**Lane divider for a tray of blanks**
- Six stand in parallel at 138 mm pitch; round blanks of Ø90 stand between them.
- Each lies on five cross bars, 20 mm square, at 192 mm pitch. M5 × 30 screws come from below through Ø5.5 holes in the second and fourth, 192 mm either side of the middle.
- The ends get caps with heads 3 mm thick, between tray walls 795 mm apart.
- Load: up to 500 N resting on one between two bars.
- Wet blanks, frequent wiping.
- 1200 a year.

The blanks need smooth sides and the screws need thread. A 40 mm square hollow section leaves 98 mm lanes, 4 mm either side of a blank.

Its 2.5 mm wall would hold only three turns of an M5 thread. A rib inside the bottom, 12 mm wide and 10 mm high, gives two diameters of thread, exactly what an M5 × 30 reaches through a 20 mm bar. Stock square tube has no such rib, and about 950 m a year carries the cost of a simple die, so the section is extruded in 6063.

Strength isn't the issue: 500 N in the middle of a 192 mm span gives 24 N m and about 5.5 MPa. Cut to 788 mm, the rail and its two caps fit between the walls with 0.5 mm at each end. Two tapped holes finish it, and anodising keeps it from marking wet parts.

The part in OpenSCAD (millimetres):

```openscad
// Rail.

$fn = 96;

BEARER_N = 5;
BEARER_PITCH = 192;
RAIL = 40;
RAIL_WALL = 2.5;
RAIL_RIB = [12, 10];
RAIL_L = 788;
SCREW_D = 5;  // M5 tapped
eps = 0.2;

BEARER_YS = [for (k = [0 : BEARER_N - 1]) (k - (BEARER_N - 1) / 2) * BEARER_PITCH];
RAIL_SCREW_YS = [for (k = [1 : 2 : BEARER_N - 1]) BEARER_YS[k]];


module rounded_square(w, h, r) {
    offset(r = r)
        square([w - 2 * r, h - 2 * r], center = true);
}


// Hollow section, about its middle.
module box_section(w, h, wall) {
    difference() {
        rounded_square(w, h, 1.5 * wall);
        rounded_square(w - 2 * wall, h - 2 * wall, 0.5 * wall);
    }
}


module rail_holes(height) {
    for (y = RAIL_SCREW_YS)
        translate([y, 0, -height / 2 - eps])
            cylinder(d = SCREW_D, h = RAIL_RIB[1] + 2 * eps);
}


module rail(height, length) {
    difference() {
        rotate([90, 0, 90])
            linear_extrude(length, center = true) {
                box_section(RAIL, height, RAIL_WALL);
                translate([-RAIL_RIB[0] / 2, -height / 2])  // screw rib
                    square(RAIL_RIB);
            }
        rail_holes(height);
    }
}


rail(RAIL, RAIL_L);
```
